We need 60 of these a year: the nut that turns a screw's rotation into a push on a finger or thumb.

The stainless screw has a square thread, 5 mm outside, 3.8 mm root, 2 mm lead. Use its axis as datum. A flat anodised rail lies 6 mm to one side, with a groove 3.2 mm wide and 1 mm deep under the axis. On the opposite side a plate lies 6 mm away. Two links, 1.9 mm thick with 3 mm holes, straddle the nut with their inner faces 11.2 mm apart. They swing about a cross axis through the screw's axis and must not come off.

Rated push is 100 N; a strong patient can force 265 N through it. At the end of travel the nut's centre is 4.4 mm from a fixed block. Switches in the rail's face, 4 mm beside the axis, must sense a 2 x 1 mm disc magnet on the nut. Grease is renewed at service.

Brass runs well on greased stainless steel and cuts cleanly, so nut and pivots can be one piece. The body is milled and the thread is cut on the lathe afterwards.

The length is 7 mm, which leaves 0.9 mm to the fixed block. That holds 3.5 turns of thread, or 25 mm² of contact: 4 MPa at 100 N and 11 MPa at 265 N.

A sole 0.05 mm off the rail takes the links' side force towards it; the screw takes any force away from it. A tongue 3.1 mm wide and 0.8 mm deep runs in the groove and stops the nut turning. The top is 5 mm from the axis, 1 mm clear of the plate.

Trunnions of 2.97 mm carry the links and stand 0.1 mm past their outer faces. Each is tapped M2 for a pan-head screw that keeps the link on. At 133 N a side, 1.05 mm out, the hollow trunnion sees about 68 MPa in bending. The magnet is glued flush into the sole, 4 mm off centre.

The part in build123d (millimetres):

```python
"""Push nut."""

import functools
import math
from build123d import *

PITCH = {1.6: 0.35, 2: 0.4, 2.5: 0.45, 3: 0.5, 4: 0.7, 5: 0.8, 6: 1, 8: 1.25}  # ISO metric coarse
PLAY = 0.1  # side play of the links
HINGE_D = 3
RUN = 0.03
JOURNAL_D = HINGE_D - RUN  # the trunnions
SCREW_LEAD = 2
NUT_BORE, NUT_ROOT, BACKLASH = 4, 5.2, 0.05
BLOCK_H = 12
RAIL_W = 11
GUIDE_W = 3.2
GUIDE_DEPTH = 1
GUIDE_PLAY = 0.05
PUSH_NUT_L = 7
NUT_TOP = 5
NUT_SOLE = BLOCK_H / 2 - GUIDE_PLAY
KEEPER_L = 3  # M2 pan heads keep the thin links on their trunnions
MAGNET_D, MAGNET_T, MAGNET_Y = 2, 1, 4  # in the push nut's sole
THIN_LINK_T = 1.9
TIE_L = RAIL_W + 2 * (PLAY + THIN_LINK_T)  # over a pair of thin links


def belt(*circles):
    """The outline that runs anticlockwise round circles (x, y, r); a negative r is a hollow, none a corner."""
    circles = [(*c, 0)[:3] for c in circles]
    runs = []
    for (ax, ay, ar), (bx, by, br) in zip(circles, circles[1:] + circles[:1]):
        way = math.atan2(by - ay, bx - ax) - math.asin((br - ar) / math.hypot(bx - ax, by - ay))
        out = Vector(math.sin(way), -math.cos(way))
        runs.append((Vector(ax, ay) + out * ar, Vector(bx, by) + out * br, Vector(math.cos(way), math.sin(way))))
    with BuildSketch() as outline:
        with BuildLine():
            for (start, end, way), (onward, _, _) in zip(runs, runs[1:] + runs[:1]):
                Line(start, end)
                if (onward - end).length > 1e-6:
                    TangentArc(end, onward, tangent=way)
        make_face()
    return outline.sketch


def rounded(*corners):
    """An anticlockwise polygon whose corners (x, y, r) are rounded."""
    spots, circles = [Vector(*c[:2]) for c in corners], []
    for k, corner in enumerate(corners):
        come, go = (spots[k] - spots[k - 1]).normalized(), (spots[(k + 1) % len(spots)] - spots[k]).normalized()
        turn, r = math.atan2(come.cross(go).Z, come.dot(go)), (*corner, 0)[2]
        centre = spots[k] + (go - come).normalized() * (r / math.cos(turn / 2))
        circles.append((centre.X, centre.Y, math.copysign(r, turn)))
    return belt(*circles)


def box(u0, u1, v0, v1, r=0):
    return rounded((u0, v0, r), (u1, v0, r), (u1, v1, r), (u0, v1, r))


def mirrored(*half):
    """A section from its right half, given from the bottom up."""
    return rounded(*half, *((-c[0], *c[1:]) for c in reversed(half)))


def disc(u, v, d):
    with BuildSketch() as outline:
        with Locations((u, v)):
            Circle(d / 2)
    return outline.sketch


def across(side_view, y0, y1=None, mode=Mode.ADD):
    """Extrudes an (x, z) outline from y0 to y1, or y0 wide about the middle."""
    y0, y1 = (-y0 / 2, y0 / 2) if y1 is None else sorted((y0, y1))
    extrude(Plane.XZ.offset(-y0) * side_view, amount=y1 - y0, dir=(0, 1, 0), mode=mode)


def along(end_view, x0, x1, mode=Mode.ADD):
    extrude(Plane.YZ.offset(x0) * end_view, amount=x1 - x0, dir=(1, 0, 0), mode=mode)


X, Y, Z = Vector(1, 0, 0), Vector(0, 1, 0), Vector(0, 0, 1)
FROM_MOUTH = (Align.CENTER, Align.CENTER, Align.MIN)


def hole(at, way, d, depth, mouth=0):
    """A hole from a face; mouth is the diameter of a 90 degree countersink."""
    with Locations(Plane(at, z_dir=way)):
        Cylinder(d / 2, depth, align=FROM_MOUTH, mode=Mode.SUBTRACT)
        if mouth:
            Cone(mouth / 2, d / 2, (mouth - d) / 2, align=FROM_MOUTH, mode=Mode.SUBTRACT)


def tapped(at, way, d, engaged):
    """A blind thread with room for the screw's tip and the tap's."""
    hole(at, way, d, engaged + 1.6 * PITCH[d])
    hole(at, way, d - PITCH[d], engaged + 3.2 * PITCH[d])


@functools.cache
def groove_turn(d0, d1, width):
    with BuildPart() as turn:
        with BuildLine():
            path = Helix(SCREW_LEAD, SCREW_LEAD, d0 / 2)
        sweep(Plane.XZ * box(d0 / 2, d1 / 2, -width / 2, width / 2), path, is_frenet=True)
    return turn.part


def square_thread(turn, leads):
    """Cuts a groove that passes the +y side at whole leads from the origin."""
    with Locations([Plane.YZ.offset(SCREW_LEAD * k) for k in leads]):
        add(turn, mode=Mode.SUBTRACT)


def nut_body(length, width, *tongue):
    """tongue, if it has one: the corners of its right half, from the bottom up to the sole."""
    along(mirrored(*tongue, (width / 2, -NUT_SOLE), (width / 2, NUT_TOP)), -length / 2, length / 2)
    hole((-length / 2, 0, 0), X, NUT_BORE, length)
    square_thread(groove_turn(NUT_BORE - 0.4, NUT_ROOT, SCREW_LEAD / 2 + BACKLASH), range(-3, 3))


half = GUIDE_W / 2 - GUIDE_PLAY
with BuildPart() as nut:
    across(disc(0, 0, JOURNAL_D), TIE_L + 2 * PLAY)
    nut_body(PUSH_NUT_L, RAIL_W, (half, 0.2 - NUT_SOLE - GUIDE_DEPTH), (half, -NUT_SOLE))
    hole((0, -MAGNET_Y, -NUT_SOLE), Z, MAGNET_D + 0.05, MAGNET_T)
    for side in (-1, 1):
        tapped((0, side * (TIE_L / 2 + PLAY), 0), -side * Y, 2, KEEPER_L)

result = nut.part
```
